A survey drone's tail slides onto two carbon tubes, 16 mm outside and 14 mm inside, and comes off again for transport. Each tube's end needs an inner piece that holds an electrical socket and gives a thread to the screw that locks the tail. Measured forward from the tube's end, the M3 screw enters from the outboard side at 24 mm, square to the tube, and its tip stops 2.5 mm from the tube's axis. The round socket is 8 mm across and 10 mm long, and its face must be flush with the tube's end. Three leads of 1.2 mm run forward from its back, centred 2.5 mm inboard of its axis. The screw keeps the tail from sliding off, with at most 20 N, and takes up the play between tube and tail. 120 pieces a year.

The screw is undone at every transport, so it needs a metal thread, and the tube's 1 mm wall can't give one. A PA12 plug with a brass M3 insert does, and powder printing makes its offset bores without a tool.

The plug is 13.8 mm across, for a 0.1 mm line of glue in the tube, and 34 mm long, so that 10 mm of it lies beyond the screw. A 0.8 mm chamfer leads it in.

The socket sits in an 8.2 mm bore, 10 mm deep. A 5 mm bore runs the whole length of the plug, cutting a groove 0.9 mm deep in the wall of the socket's bore, and carries the leads forward. It lies 2.5 mm off the axis, away from the screw: on the axis it would break into the insert's hole, and here 1.5 mm of nylon remains between them.

When the screw is tightened it pulls plug and tube together against the side of the tail's socket, which removes the play.

CAD program (CadQuery, mm):

```python
"""Boom end. Bonded into a tail boom. The tail's screw draws it and the tube against the side of the tail's socket.
The tube's end is y = 0, with y aft and x outboard; on the starboard tube the plug is turned half round."""

import cadquery as cq

BOND = 0.1
TAIL_BOOM_BORE = 14
TAIL_PLUG = (8, 10)
BOOM_END_L = 34
TAIL_SCREW_Y = -24
TAIL_INSERT_X = TAIL_BOOM_BORE / 2 - 0.5

plug = (
    cq.Workplane("XZ")
    .circle(TAIL_BOOM_BORE / 2 - BOND)
    .extrude(BOOM_END_L)
    .faces("<Y")
    .edges()
    .chamfer(0.8)
)
plug = plug.cut(cq.Workplane("XZ").circle(TAIL_PLUG[0] / 2 + BOND).extrude(TAIL_PLUG[1]))
plug = plug.cut(cq.Workplane("XZ").center(-2.5, 0).circle(5 / 2).extrude(BOOM_END_L))
plug = plug.cut(
    cq.Workplane("YZ", origin=(TAIL_INSERT_X + 1, TAIL_SCREW_Y, 0)).circle(4 / 2).extrude(-6)
)

result = plug
```
